Air for the fogger's blower comes in through a hole in the underside of its plastic shell. Please cover the hole so that fingers stay out and air gets in.

The shell is flat there and faces down, turned 36 degrees to the rear. From a datum on its centreline, measured up the slope, the hole runs from 31 below to 65 above and 75 to each side. The flat ends 79 above the datum, where the shell curves away; there's plenty of room below and beside. The blower's own inlet is 62 mm across and shouldn't be throttled.

It can be seen from behind, gets wiped, and need never come off. We build 50 robots a year, one grille in each.

There are nine slots, 140 x 5 mm at 11 mm pitch. Less the two ribs that cross them, the seven right over the hole give 4,440 mm2 against the blower inlet's 3,020, and 5 mm keeps fingers out as long as the bars hold.

The grille is 200 x 150 and centred on the datum. It ends 75 up the slope, short of the curve, and covers the hole by 10 mm there and 25 mm at each side. That border is bonded to the shell; as it never comes off, I spend no screws on it.

The two lowest slots lie over solid shell. A recess 3 mm deep in the back, 150 x 110, lets their air run sideways to the hole, and leaves 3 mm of thickness in the bars.

That is too weak without ribs. A bar is 6 mm wide and then runs 140 mm without support: a finger that pushes with 30 N at its middle puts 30 x 140 / 8 / 9 = 58 MPa into resin that breaks at about 50, and would bend it by some 13 mm, so fingers can get in. So two ribs cross all the slots, running up the slope 24 mm to either side of the middle, each 6 mm wide and the full 6 mm deep, through the recess too; the lowest slots' air passes between them. The bars span 43 mm, and the same push gives 18 MPa and 0.4 mm. A rib spans the hole's 96 mm, and the push on its middle gives 30 x 96 / 8 / 36 = 10 MPa and 0.5 mm.

The piece is 6 mm thick, with edges that slope in by 5 mm so that a cloth slides over. It is printed in resin and painted, which needs no tool for 50 a year.

The part in CadQuery (millimetres):

```python
"""Inlet grille."""

import cadquery as cq

INLET = (150, 56)


def pad(w, h, r):
    """A rounded rectangle."""
    return cq.Sketch().rect(w, h).vertices().fillet(r)


body = (
    cq.Workplane("XY")
    .placeSketch(pad(200, 150, 14), pad(190, 140, 10).moved(cq.Location(cq.Vector(0, 0, 6))))
    .loft()
)
recess = cq.Workplane("XY").placeSketch(pad(INLET[0], 110, 8)).extrude(3)
slots = cq.Workplane("XY").rarray(1, 11, 1, 9).slot2D(INLET[0] - 10, 5).extrude(6)

# ribs hold the bars against a finger
ribs = cq.Workplane("XY").pushPoints([(-24, 0), (24, 0)]).rect(6, 110).extrude(6)

result = body.cut(recess).cut(slots).union(ribs)
```
